- Job: tie together the two side walls of a robot's sheet-metal tub at its open end, and give the end panel something to screw to. Two are used at each end, one above the other.
- Walls: 1.9 mm thick, 216.2 mm apart inside, each with a 4.5 mm hole for an M4 x 10 screw from outside.
- End panel: 1.9 mm thick, lying against the bar flush with the ends of the walls. It has three M4 x 10 screws in each bar, at the middle and 70 mm to each side.
- The wall screw's axis lies 4.8 mm inside the panel's inner face.
- Load: hands push on the panel when plugs go in; allow 100 N at mid-span of one bar.
- 100 a year, for dry rooms.

The bar needs threads in its ends and in one face, and nothing else. Sawn square bar of 6061-T6, drilled and tapped in a jig, gives that without milling.

The wall screw's axis is 4.8 mm behind the panel, so a 9.525 mm square bar puts it in the middle of the section. A panel screw reaches 10 - 1.9 = 8.1 mm into the bar and does not come out behind. The length is 216.2 mm, the distance between the walls, so the screws pull the walls against square ends. End threads are 11 mm deep for screws that enter 8.1 mm.

With 100 N at mid-span the moment is 100 x 216/4 = 5,400 N mm. At the middle hole the section is 5.5 mm wide and 9.5 mm deep, which gives 65 MPa, well below the alloy's yield.

The model, in CadQuery:

```python
"""End bar."""

import cadquery as cq

SHEET = 1.9
TUB_Y = 110
BAR_HALF = TUB_Y - SHEET
BAR = 9.525
END_SCREW_Y = (-70, 0, 70)
PITCH = {2: 0.4, 2.5: 0.45, 3: 0.5, 4: 0.7, 5: 0.8}


def drilled(d, face, to):
    """A blind hole that ends in the drill's point."""
    return (
        cq.Workplane("XY")
        .polyline([(0, face), (d / 2, face), (d / 2, to), (0, to - 0.3 * d)])
        .close()
        .revolve(360, (0, 0), (0, 1))
    )


def tapped(d, face, to):
    """A blind thread, drilled three pitches deeper."""
    thread = cq.Workplane("XZ", origin=(0, face, 0)).circle(d / 2).extrude(face - to)
    return thread.union(drilled(round(d - PITCH[d], 2), face, to - 3 * PITCH[d]))


BAR_THREAD = 11
size = BAR
d = 4
holes = END_SCREW_Y

end_hole = tapped(4, BAR_HALF, BAR_HALF - BAR_THREAD)

result = (
    cq.Workplane("XY")
    .box(size, 2 * BAR_HALF, size)
    .faces(">Z")
    .workplane(origin=(0, 0, 0))
    .pushPoints([(0, y) for y in holes])
    .hole(d)
    .cut(end_hole)
    .cut(end_hole.mirror("XZ"))
)
```
